- Closes the right half of a floor robot's bumper from below and moves with it: up to 3 mm rearward and 1.8 mm sideways, but never more than 3 mm in all.
- Any sill higher than 16 mm must strike it, not the body behind.
- Datum: the floor, z up. Radii and angles are from the bumper's centre, angles from straight ahead.
- The bumper's lower edge is at z 20.5, from radius 155.3 to 158. Pilot holes for 2 mm screws are at radius 154.3, at 8°, 33.5°, 56.5° and 78.3°.
- The bumper's rear end is cut at 27.5° to the crosswise line: 4 mm ahead of the centre at radius 158, and further ahead toward the inside. A fixed wing of the body runs parallel to it, 6.7 mm behind.
- The fixed body has a radius of 142.5 and a ledge at z 21 out to radius 148.5. The strip should keep the bumper from being lifted.
- Fixed sensor housings, 29 × 11 mm, stand at 0° (radius 142.8) and 71.4° (radius 144.8). A round brush housing of 34.6 mm stands 101.5 mm to the right and 84 mm ahead.
- Keep 10 mm above the floor.
- 60,000 a year.

The strip's underside lies at z 14, below the 16 mm sill and clear of the floor.

Its inner edge has a radius of 146.5. That puts 2 mm of it under the ledge, so the bumper can't be pulled up. The body behind it is 4 mm away, enough for the 3 mm stroke.

Three notches keep it off the fixed housings over the whole stroke, sideways too. The one at the brush is 41.2 mm across: 34.6 mm, plus 3 mm of stroke on each side and 0.3 mm to spare.

A knock on the flank sets the depth of the notch at 71.4°: 1.8 mm sideways with 2.4 mm rearward brings the strip 1.8 × sin 71.4° + 2.4 × cos 71.4° = 2.5 mm inward there. With only 2.3 mm outside the housing, it would strike 0.2 mm too soon. So the notch's outer edge lies 8.3 mm from the housing's middle, which leaves 8.3 − 5.5 = 2.8 mm, 0.3 mm more than the knock takes. Its rear corner is rounded at 8 mm, which keeps over 1 mm of wall to the last counterbore; a 6 mm corner would leave 0.7 mm.

It is an ABS moulding. A solid bar 6.5 mm high would sink and warp, so it is cored from above to a floor and walls of about 2.2 mm, and left solid round the screws and notches. Four counterbores take the screw heads up to z 15.8, where they don't scrape over sills. The outer edge is bevelled at the bottom.

The part in CadQuery (millimetres):

```python
"""Right bumper strip, drawn as the left one and mirrored.

z = 0 is the floor. The robot drives toward -y, so its right is at -x; the bumper's centre is at (0, -3).
"""

import math
import cadquery as cq

DRAFT = 0.6  # on the moulded walls
STRIP_CLEAR = 2.3
RIM = 26
NOSE = (0, -3)  # centre of the front half and the bumper
WING_SLANT = 27.5  # front edge of each rear wing
CLIFFS = [(0, 142.8), (71.4, 144.8)]  # angle from the front, radius
BRUSH_AT = (101.5, -87)
BRUSH_RING_D = 34.6
BUMPER_R = 158
BUMPER_Z = (20.5, 70)
BUMPER_TRAVEL = 3
BUMPER_END = (158, -7)
STRIP_R, STRIP_Z, STRIP_SEAT, STRIP_SCREW_R, STRIP_ANGLES = 146.5, 14, 15.8, 154.3, (8, 33.5, 56.5, 78.3)

top = BUMPER_Z[0]


def polar(radius, angle, centre=(0, 0)):
    return centre[0] + radius * math.cos(math.radians(angle)), centre[1] + radius * math.sin(math.radians(angle))


def on_nose(radius, angle):
    """A point of the front half, at an angle from straight ahead toward +x."""
    return polar(radius, angle - 90, NOSE)


def nose_place(radius, angle):
    """The frame there, at the strip's top, with -Y pointing outward."""
    return cq.Location(cq.Vector(*on_nose(radius, angle), top), cq.Vector(0, 0, 1), angle)


def outline(*corners):
    """A polygon; a corner is (x, y) or (x, y, radius)."""
    wire = cq.Wire.makePolygon([cq.Vector(c[0], c[1], 0) for c in corners], close=True)
    for c in corners:
        if len(c) > 2:
            nearest = cq.selectors.NearestToPointSelector((c[0], c[1], 0))
            wire = wire.fillet2D(c[2], nearest.filter(wire.Vertices()))
    return wire


def turned(*points):
    """Revolves a section drawn in (radius, z) about the bumper's centre."""
    return cq.Workplane("XZ", origin=(*NOSE, 0)).polyline(points).close().revolve(360, (0, 0, 0), (0, 1, 0))


def sunk(wire, draft):
    """Extrudes an outline from the strip's top to the floor; it widens downward by the draft."""
    return cq.Workplane(obj=wire).toPending().extrude(-top, taper=-draft)


def strip_screws():
    return [on_nose(STRIP_SCREW_R, angle) for angle in STRIP_ANGLES]


def strip_notches():
    """The left strip clears two cliff sensors and the side brush over the whole stroke, sideways too."""
    front, side = [nose_place(radius, angle) for angle, radius in CLIFFS]
    brush_d = BRUSH_RING_D + 2 * BUMPER_TRAVEL + 0.6
    return [
        outline((17.6, -9, 3), (20, 4), (-20, 4), (-17.6, -9, 3)).moved(front),
        outline((17.2, -8.3, 8), (19.5, 4), (-19.5, 4), (-17.2, -8.3, 3)).moved(side),
        cq.Wire.makeCircle(brush_d / 2, cq.Vector(*BRUSH_AT, top), cq.Vector(0, 0, 1)),
    ]


def strip_room():
    """The strip is cored out from above, between its screws and notches."""
    floor = STRIP_Z + 2.2
    inner, outer = STRIP_R + 2.2, BUMPER_R - 2.2
    lean = (top - floor) * math.tan(math.radians(1))
    ring = turned((inner, top), (inner + lean, floor), (outer - lean, floor), (outer, top))
    bosses = cq.Workplane("XY", origin=(0, 0, top)).pushPoints(strip_screws()).circle(7.2 / 2).extrude(-top, taper=-1)
    rooms = []
    for start, end in ((8, 63), (79, 85.3)):
        wedge = (
            cq.Workplane("XY", origin=(*NOSE, top))
            .polyline([(0, 0), polar(200, 270 + start), polar(200, 270 + end)])
            .close()
            .extrude(-top, taper=1)
        )
        room = ring.intersect(wedge).cut(bosses)
        for notch in strip_notches():
            room = room.cut(sunk(notch.offset2D(2)[0], 1))
        rooms.append(room)
    return rooms


def make_bumper_strip_left():
    """It reaches below z 14.5, where the chamfer under the fixed body ends, so that it meets any sill that the body can't ride up."""
    strip = turned(
        (STRIP_R, top),
        (STRIP_R + 0.1, STRIP_Z + 0.8),
        (STRIP_R + 0.9, STRIP_Z),
        (BUMPER_R - 0.9, STRIP_Z),
        (BUMPER_R - 0.25, STRIP_Z + 0.5),
        (BUMPER_R - 0.1, top),
    )

    # the left half, ahead of the wings
    end = polar(30, WING_SLANT, BUMPER_END)
    middle_y = BUMPER_END[1] - (BUMPER_END[0] - 0.15) * math.tan(math.radians(WING_SLANT))
    ahead_of_wings = (
        cq.Workplane("XY", origin=(0, 0, top))
        .polyline([(0.15, -200), (end[0], -200), end, (0.15, middle_y)])
        .close()
        .extrude(-top, taper=DRAFT)
    )
    strip = strip.intersect(ahead_of_wings)

    for notch in strip_notches():
        strip = strip.cut(sunk(notch, DRAFT))
    for room in strip_room():
        strip = strip.cut(room)

    # rib
    rib_at = on_nose((STRIP_R + 4 + BUMPER_R - 2) / 2, 10.5)
    rib = (
        cq.Workplane("XY")
        .transformed(rotate=(0, 0, 10.5), offset=(*rib_at, STRIP_Z - 0.4))
        .rect(1.2, (BUMPER_R - 2) - (STRIP_R + 4))
        .extrude(0.9)
    )
    strip = strip.union(rib)

    # notches in its inner edge
    for angle in (10.5, 21.5):
        a, b = 269.2 + angle, 270.8 + angle
        strip = strip.cut(
            cq.Workplane("XY", origin=(*NOSE, 0))
            .moveTo(*polar(STRIP_R - 1, a))
            .lineTo(*polar(STRIP_R + 1, a))
            .threePointArc(polar(STRIP_R + 1, 270 + angle), polar(STRIP_R + 1, b))
            .lineTo(*polar(STRIP_R - 1, b))
            .close()
            .extrude(STRIP_Z + 2.8)
        )

    # screws
    heads = cq.Workplane("XY").pushPoints(strip_screws()).circle(4.1 / 2).extrude(STRIP_SEAT)
    shanks = (
        cq.Workplane("XY", origin=(0, 0, STRIP_SEAT))
        .pushPoints(strip_screws())
        .circle(STRIP_CLEAR / 2)
        .extrude(RIM - STRIP_SEAT, taper=-DRAFT)
    )
    return strip.cut(heads).cut(shanks)


result = make_bumper_strip_left().mirror("YZ")
```
